Marshals at indoor drone races must see which end of a small quadcopter is the tail. This part shows them. The datum is the apex of the tail's roof, with x aft along its ridge.

- Roof: 1.5 mm thick; the ridge falls 8.8° aft and each side falls about 5° outward. A slot 3.4 mm wide runs from x 7.5 and is open at the rear.
- An antenna tube, 4.4 mm across, crosses the ridge from about x 21 once the roof, with this part on it, is lowered into place. Its 1.1 mm lead runs forward beneath the roof.
- Propeller tips pass 13 mm either side of the centreline.
- The craft's case leaves 19 mm above the apex.
- It is struck whenever the craft lands on its back, and must come off without tools once the tube is away.
- 150 a year.

Two blades in a V read as a tail from behind and from the side. They lean out 24.5° and spread to 22 mm across the tips, inside the propellers' 26 mm. The tips stand about 9 mm above the apex, well within the case.

Landings on its back call for TPU, which folds and recovers. Each blade is 1.2 mm thick at its leading edge and grows to 2.8 mm toward the rear of its root.

A 1.5 mm saddle lies on the roof, and a T-shaped key, 6.6 mm wide, slides along the slot beneath it. Saddle and key pinch the roof by 0.15 mm, and the key's first 1.5 mm is tapered to start easily. A gap at the rear clears the antenna tube, which then blocks the way out, so no fastener is needed. A groove passes the antenna's lead.

It is moulded, with the tool drawn along the ridge.

The model, in build123d:

```python
"""Tail fin. In the frame of the roof's ridge, from its apex."""

import math
from build123d import *

HALF = 11
PLAY = 0.2
STOUT_WALL = 1.5
TAIL = 39.5
ROOF_APEX, ROOF_SLOPE = (18.4, 35.8), 4.8
SHOULDER_FRONT, SHOULDER_KNEE, SHOULDER_TAIL = -6, (24, 33.9), 31.5
GRIP = 0.15  # how far saddle and key pinch the roof, and the slot squeezes each side of the key's neck
FIN_T, FIN_SPLAY, FIN_CANT = 1.2, 8.5, 24.5
FIN_ROOT_T = 2.8  # each blade thickens inward from its leading edge to its root
FIN_OUTLINE = [(0, -0.8), (0, 0.6), (21.2, 12.6), (28.5, 14.1), (29.9, 14), (24.2, 1.1), (20.4, 0.6), (20.4, -0.8)]
FIN_SADDLE, FIN_SADDLE_T = [(0, 0.8), (7.5, 2.3), (21.1, 10)], 1.5
KEY_FROM, KEY_TO, KEY_LEAD, KEY_SLOT, KEY_W, KEY_T = 7.5, 16, 1.5, 3.4, 6.6, 1.3  # T-key that slides into a slot in the roof
ANTENNA_TUBE_D = 4.4
COAX_D = 1.1


def tan(degrees):
    return math.tan(math.radians(degrees))


def roof_z(x):
    return ROOF_APEX[1] - (ROOF_APEX[0] - x) * tan(ROOF_SLOPE)


def both_sides(half):
    """A closed outline from its right half."""
    return [*half, *[(-a, b) for a, b in reversed(half) if a]]


def facet(*corners):
    """The plane through three corners, looking up."""
    a, b, c = map(Vector, corners)
    normal = (b - a).cross(c - a)
    return Plane(a, z_dir=normal if normal.Z > 0 else -normal)


TAIL_FALL = math.degrees(math.atan2(SHOULDER_KNEE[1] - SHOULDER_TAIL, TAIL - SHOULDER_KNEE[0]))
RIDGE = Pos(ROOF_APEX[0], 0, ROOF_APEX[1]) * Rot(0, TAIL_FALL, 0)


def roof_facets():
    """The deck that rises to the apex, and the shoulder and tail facets on each side of it."""
    apex = (ROOF_APEX[0], 0, ROOF_APEX[1])
    front, knee, tail = (SHOULDER_FRONT, roof_z(SHOULDER_FRONT)), SHOULDER_KNEE, (TAIL, SHOULDER_TAIL)
    deck = facet(apex, (front[0], HALF, front[1]), (front[0], -HALF, front[1]))
    return [deck, *[facet(apex, (a[0], y, a[1]), (b[0], y, b[1])) for a, b in ((front, knee), (knee, tail)) for y in (HALF, -HALF)]]


def fin_seat():
    """All that lies under the tail's roof, in the frame of its ridge."""
    with BuildPart() as roof:
        Box(3 * TAIL, 2 * TAIL, TAIL)
        for plane in roof_facets()[-2:]:
            split(bisect_by=Plane(RIDGE.inverse() * plane.location), keep=Keep.BOTTOM)
    return roof.part


length, normal, roof = FIN_SADDLE[-1][0], Plane(RIDGE.inverse() * roof_facets()[-1].location).z_dir, fin_seat()
fall = abs(normal.Y / normal.Z)
with BuildPart() as blade:
    with BuildSketch():
        Polygon(*FIN_OUTLINE[::-1], align=None)
    extrude(amount=-2 * FIN_ROOT_T)
    split(bisect_by=facet((*FIN_OUTLINE[1], -FIN_T), (*FIN_OUTLINE[2], -FIN_T), (*FIN_OUTLINE[-2], -FIN_ROOT_T)), keep=Keep.TOP)
with BuildPart() as fin:
    with BuildSketch(Plane.XY.offset(-2)):
        Polygon(*[(x, -y) for x, y in FIN_SADDLE], (length, 0), (0, 0), align=None)
    extrude(amount=4)
    add(Pos(0, 0, FIN_SADDLE_T) * roof, mode=Mode.INTERSECT)
    add(Pos(0, -FIN_SADDLE[0][1], 0) * Rot(0, 0, -FIN_SPLAY) * Rot(90 + FIN_CANT, 0, 0) * blade.part)
    split(bisect_by=Plane.XZ, keep=Keep.TOP)
    mirror(about=Plane.XZ)
    add(roof, mode=Mode.SUBTRACT)
    with Locations((length, 0, 0)):  # room for the antenna's tube, which keeps the fin from sliding out
        Box(length, ANTENNA_TUBE_D + 2 * PLAY, 2 * HALF, align=(Align.MIN, Align.CENTER, Align.CENTER), mode=Mode.SUBTRACT)
    for x, grip in ((KEY_FROM, -GRIP), (KEY_FROM + KEY_LEAD, GRIP), (KEY_TO, GRIP)):  # the key, tapered in front, pinches the roof against the saddle
        neck, under = KEY_SLOT / 2 + grip, STOUT_WALL * math.hypot(1, fall) - grip
        with BuildSketch(Plane.YZ.offset(x)):
            Polygon(*both_sides([(KEY_W / 2, -STOUT_WALL - KEY_T - fall * KEY_W / 2), (KEY_W / 2, -under - fall * KEY_W / 2), (neck, -under - fall * neck), (neck, 0.5)]), align=None)
    loft(ruled=True)
    with Locations((KEY_TO, 0, 0)):  # groove for the antenna's lead
        Box(length, COAX_D + PLAY, COAX_D, align=(Align.MIN, Align.CENTER, Align.CENTER), mode=Mode.SUBTRACT)

result = fin.part
```
